In the knee of a camera dolly's suspension, an intermediate shaft takes torque from one toothed belt and gives it to the next. Distances run along the shaft from the middle of the second belt, a 3 mm GT3 belt 20 mm wide, which must drive a 40-tooth pulley at a step of 20:7. Two 6 × 13 × 5 mm bearings have their inner faces at ±10.5 mm, and their inner rings are 8.2 mm outside. A bought 42-tooth pulley with a 6 mm D-bore sits from 18.3 to 28.3 mm, bonded with retaining compound, and its belt drives it with up to 150 N, to which the preload is added. A magnet of 5 × 2.5 mm for the angle sensor is bonded to the other end, at −15.5 mm. The peak torque is 3 N m, and the housing must open for belt changes. 360 a year.

A step of 20:7 to 40 teeth makes this a 14-tooth pinion, only 12.6 mm across. A separate pulley of that size has little wall left over a 6 mm bore, so I cut teeth and shaft from one piece of 7075 bar and turn the ends down.

The teeth are 20.4 mm wide for the 20 mm belt. Beside them, 8 mm shoulders meet the bearings' inner rings without touching the shields. The journals are 5.97 mm, so the short end slides out of its bearing when the housing is opened, and the second belt comes off over it. The long end stays in its bearing, held by the bonded pulley.

The long end reaches 28.3 mm and has a flat 0.5 mm deep for the D-bore. There 3 N m makes about 72 MPa of torsion in the round section. The overhung belt drives with 150 N, and I allow half as much again for its preload. These 225 N, at 10.3 mm from the bearing's middle, add about 111 MPa of bending, and 7075 bears both easily. The short end stops flush with its bearing and carries the magnet.

The model, in build123d:

```python
"""Pinion shaft."""

import math
from functools import cache
from build123d import *

LEAD = 0.4  # lead-in chamfer of seats and shaft ends
RETAINED = 0.03
BEARINGS = {  # bore, outside, width, outside of the inner ring
    686: (6, 13, 5, 8.2), 688: (8, 16, 5, 10.6), 6800: (10, 19, 5, 12.9), 6801: (12, 21, 5, 14.9), 6805: (25, 37, 7, 28.8),
    71805: (25, 37, 7, 28.8)}
BELT_DEPTH = 10.5
BELT_PITCH = 3
FIRST_BELT = (18.8, 27.8)
PINION_TEETH = 14
PULLEY_W = 20.4


def contour(*circles, plane=Plane.XY):
    """The outline that a string takes round circles (x, y, r), anticlockwise: r < 0 is hollow, r = 0 a corner."""
    ways = [math.atan2(b[1] - a[1], b[0] - a[0]) + math.asin((a[2] - b[2]) / math.dist(a[:2], b[:2]))
            for a, b in zip(circles, (*circles[1:], circles[0]))]
    touch = lambda c, way: (c[0] + c[2] * math.sin(way), c[1] - c[2] * math.cos(way))
    with BuildSketch(plane) as sketch:
        with BuildLine():
            for k, c in enumerate(circles):
                if c[2]:
                    sense = math.copysign(1, c[2])
                    turn = sense * (sense * (ways[k] - ways[k - 1]) % math.tau)
                    ThreePointArc(touch(c, ways[k - 1]), touch(c, ways[k - 1] + turn / 2), touch(c, ways[k]))
                Line(touch(c, ways[k]), touch(circles[(k + 1) % len(circles)], ways[k]))
        make_face()
    return sketch.sketch


def polygon(*points, plane=Plane.XY):
    with BuildSketch(plane) as sketch:
        with BuildLine():
            Polyline(*points, close=True)
        make_face()
    return sketch.sketch


def half_section(*points):
    """(radius, z) corners of a piece that is turned about z."""
    return polygon(*points, plane=Plane.XZ)


def rounded(w, h, r, plane=Plane.XY, at=((0, 0),)):
    with BuildSketch(plane) as sketch:
        with Locations(*at):
            RectangleRounded(w, h, r) if r else Rectangle(w, h)
    return sketch.sketch


def rise(sketch, z0, z1, mode=Mode.ADD):
    """Extrudes a level sketch from z0 to z1."""
    extrude(sketch.moved(Pos(0, 0, z0)), amount=abs(z1 - z0), dir=(0, 0, math.copysign(1, z1 - z0)), mode=mode)


def pulley_r(teeth):
    """Outside radius of a 3 mm GT pulley."""
    return BELT_PITCH * teeth / math.tau - 0.381


def pulley_outline(teeth):
    groove, depth = 0.85, 1.14
    space = contour((groove - depth, 0, groove), (0.3, -1.2 * groove, 0), (0.3, 1.2 * groove, 0))
    with BuildSketch() as sketch:
        Circle(pulley_r(teeth))
        with PolarLocations(pulley_r(teeth), teeth):
            add(space, mode=Mode.SUBTRACT)
    return sketch.sketch


@cache
def make_pinion_shaft():
    half, r, end = PULLEY_W / 2, (BEARINGS[686][0] - RETAINED) / 2, FIRST_BELT[1] + 0.5
    back = -BELT_DEPTH - BEARINGS[686][2]
    with BuildPart() as shaft:
        rise(pulley_outline(PINION_TEETH), -half, half)
        revolve(half_section((0, back), (r - LEAD, back), (r, back + LEAD), (r, -BELT_DEPTH), (4, -BELT_DEPTH), (4, BELT_DEPTH),
                             (r, BELT_DEPTH), (r, end - LEAD), (r - LEAD, end), (0, end)), Axis.Z)
        rise(rounded(2, 8, 0, at=[(r + 0.5, 0)]), FIRST_BELT[0] - 0.5, end, Mode.SUBTRACT)  # flat for the pulley
    return shaft.part


result = make_pinion_shaft()
```
